The deck of a lifting work platform rests on two lengthwise steel channels. At each end of the deck a cross beam carries the floor's edge and the roof posts. Four short supports link these cross beams to the channels.

Heights count from the channel's top flange.
- The flange is 55 mm wide. At the deck's front it begins 8 mm behind the cross beam's rear face; at the deck's rear it runs on under the beam.
- The cross beam is 60 mm deep along the deck, and spans heights from 30 to 110 mm.
- The floor sheet lies on top, at 110 mm. It is welded to beam and deck frame, and holds the beam's top back.

Each support takes 2 kN down from the middle of the cross beam, and at the same time a forward tipping moment of 290 N m from someone leaning on the end rail. The deck stands outdoors all year. Build 100 a year.

The front cross beam floats 30 mm above the channel and ahead of its end, so the link has to stand behind it and hold it by its rear face. I use a 110 mm length of 40 × 30 × 3 box tube in S355, sawn square. At the front its rear 22 mm stand on the flange, at the deck's rear its whole foot. It is welded up the beam's full 80 mm height and ends level under the floor. Its 40 mm side lies across the flange.

The load sits 49 mm ahead of the foot's middle and adds 98 N m to the 290. Foot and floor sheet share this as a pair of 3.5 kN forces, 27 MPa of shear at the foot.

The vents are two holes of 10 mm in the rear wall, centred 10 mm from either end. The deck is galvanised, the channel covers most or all of the tube's lower end, and the floor sheet covers its top before the dip, so zinc and air need a way through the wall at both ends. A single hole 20 mm above the foot would leave air in the 85 mm above it and, at the deck's rear, acid and zinc in the 15 mm below it. Beyond each hole 5 mm of wall are left, so the foot's weld has room and either end can be the foot. The drilled wall must face away from the beam, which would close the upper hole. A saw and a drill jig make the part.

CAD program (CadQuery, mm):

```python
"""Knee."""

import cadquery as cq

VENT_D = 10
FLOOR_Z = 1335
CHANNEL = (55, 110, 6)
PIVOT_DROP = 168  # floor to the middle of the channel's height
TOP_Z = FLOOR_Z - PIVOT_DROP
FLOOR_T = 3
FLOOR_UNDER, SUBFRAME_Z = FLOOR_Z - FLOOR_T, TOP_Z + CHANNEL[1] / 2
KNEE = (40, 30, 3)
KNEE_VENT_IN = 10  # from either end, as channel and floor sheet cover both

height = FLOOR_UNDER - SUBFRAME_Z
w, h, wall = KNEE

outer = cq.Workplane("XY").rect(w, h).extrude(height).edges("|Z").fillet(2 * wall)
bore = (
    cq.Workplane("XY")
    .rect(w - 2 * wall, h - 2 * wall)
    .extrude(height)
    .edges("|Z")
    .fillet(wall)
)

# the vents face away from the end beam
vents = (
    cq.Workplane("XZ", origin=(0, h / 2, 0))
    .pushPoints([(0, KNEE_VENT_IN), (0, height - KNEE_VENT_IN)])
    .circle(VENT_D / 2)
    .extrude(wall)
)

result = outer.cut(bore).cut(vents)
```
